Right-hand side wall of a tracked carrier's hull. Datum: y back from the front face, z up from the ground; the wall's outer face is 500 mm right of centre.

- Reducer nose, 200 mm across, at y 400, z 355, on a 270 mm ring welded inside.
- Three 70 mm suspension tubes pass through at y 735, 1,320, 1,905, z 245. Each brings up to 13.5 kN.
- Two 36 mm roller spigots at y 865 and 1,470, z 462.
- Four M16 idler bolts at y 2,253 and 2,423, z 283 and 427.
- M10 guard-bar bolts at y 128 and 2,622, z 310.
- The body rests at z 620 on five M10 bolts, 540 mm from centre, at y 350, 860, 1,375, 1,890, 2,400.
- The hull floor, welded inside, has its underside at z 200.
- Front towing shackle, 13 kN.
- The track runs 36 mm outside the wall, up to z 560.
- Wet and muddy; 20 a year.

One plate can carry all these seats, so their spacing comes from a single cut. I use 6.35 mm S355, laser cut and bent once, then welded into the hull and painted.

The top folds outwards into a 70 mm flange at z 620, inside radius 12 mm. It takes the body bolts and stiffens the long edge, and it clears the track's top by more than 50 mm.

Holes for tubes and spigots are 0.3 mm over size, enough to slide in and weld. A suspension tube at 13.5 kN bears on 70 × 6.35 mm, about 30 MPa. The reducer's hole is 220 mm, so the ring inside does the locating.

Both ends run out as horns, to y 95 and 2,655, to reach the guard bars. The front horn has a 36 mm towing eye with 27 mm of metal ahead of it: 13 kN over two shear paths is about 38 MPa. The lower edge stands 10 mm below the floor's underside, which leaves a corner for the weld.

CAD program (CadQuery, mm):

```python
"""Tub side right."""

import cadquery as cq

T6 = 6.35
CLEAR = {3: 3.4, 4: 4.5, 5: 5.5, 6: 6.6, 8: 9, 10: 11, 12: 13.5, 16: 17.5}
WELD_GAP = 0.3
LENGTH = 2750
BODY_Z = 620
TUB_X, TUB_Z, TUB_FLANGE, TUB_BEND_R = 500, 200, 70, 12
TUB_IN = TUB_X - T6
NOSE = ((260, BODY_Z), (200, 320), (340, TUB_Z))
TUB_BOLT_X, TUB_BOLT_Y = 540, (350, 860, 1375, 1890, 2400)
BAR_Y = 128
BAR_Z = 310
END_R = 172
END_Z = 355
SPROCKET_Y = 400
IDLER_Y = 2373
BOGIE_Y = (735, 1320, 1905)
PIVOT_Z = 245
TUBE_D = 70
ROLLER_Y = (865, 1470)
ROLLER_R = 65
ROLLER_Z = END_Z + END_R - ROLLER_R
STUDS = [(y, z) for y in (-120, 50) for z in (-72, 72)]
DRIVE_PILOT = 200


def both_ends(points):
    """The front half of a side view, and its mirror image at the rear."""
    return [*points, *[(LENGTH - p[0], *p[1:]) for p in points[::-1]]]


top = BODY_Z - T6 - TUB_BEND_R
start = NOSE[0][0] - 12
horn = [(start, top), (start - 25, 480), (95, 420), (95, 268), (335, TUB_Z - 10)]
horn_radii = (30, 25, 25, 40)

plate = (
    cq.Workplane("YZ", origin=(-TUB_IN, 0, 0))
    .polyline(both_ends(horn))
    .close()
    .extrude(-T6)
)
for (_, z), radius in zip(horn[1:], horn_radii):
    plate = plate.edges("|X").filter(lambda e: abs(e.Center().z - z) < 0.01).fillet(radius)

plate = (
    plate
    .pushPoints([(SPROCKET_Y, END_Z)]).hole(DRIVE_PILOT + 20)
    .pushPoints([(y, PIVOT_Z) for y in BOGIE_Y]).hole(TUBE_D + WELD_GAP)
    .pushPoints([(y, ROLLER_Z) for y in ROLLER_Y]).hole(36 + WELD_GAP)
    .pushPoints([(IDLER_Y + y, END_Z + z) for y, z in STUDS]).hole(CLEAR[16])
    .pushPoints(both_ends([(BAR_Y, BAR_Z)])).hole(CLEAR[10])
    .pushPoints([(140, 385)]).hole(36)  # towing eye
)

flange = (
    cq.Workplane("XZ", origin=(0, start, 0))
    .moveTo(-TUB_X, top - 1)
    .lineTo(-TUB_X, top)
    .tangentArcPoint((-TUB_X - TUB_BEND_R, BODY_Z - T6), relative=False)
    .lineTo(-TUB_X - TUB_FLANGE, BODY_Z - T6)
    .lineTo(-TUB_X - TUB_FLANGE, BODY_Z)
    .lineTo(-TUB_X - TUB_BEND_R, BODY_Z)
    .tangentArcPoint((-TUB_IN, top), relative=False)
    .lineTo(-TUB_IN, top - 1)
    .close()
    .extrude(-(LENGTH - 2 * start))
    .copyWorkplane(cq.Workplane("XY", origin=(0, 0, BODY_Z)))
    .pushPoints([(-TUB_BOLT_X, y) for y in TUB_BOLT_Y])
    .hole(CLEAR[10])
)

result = plate.union(flange)
```
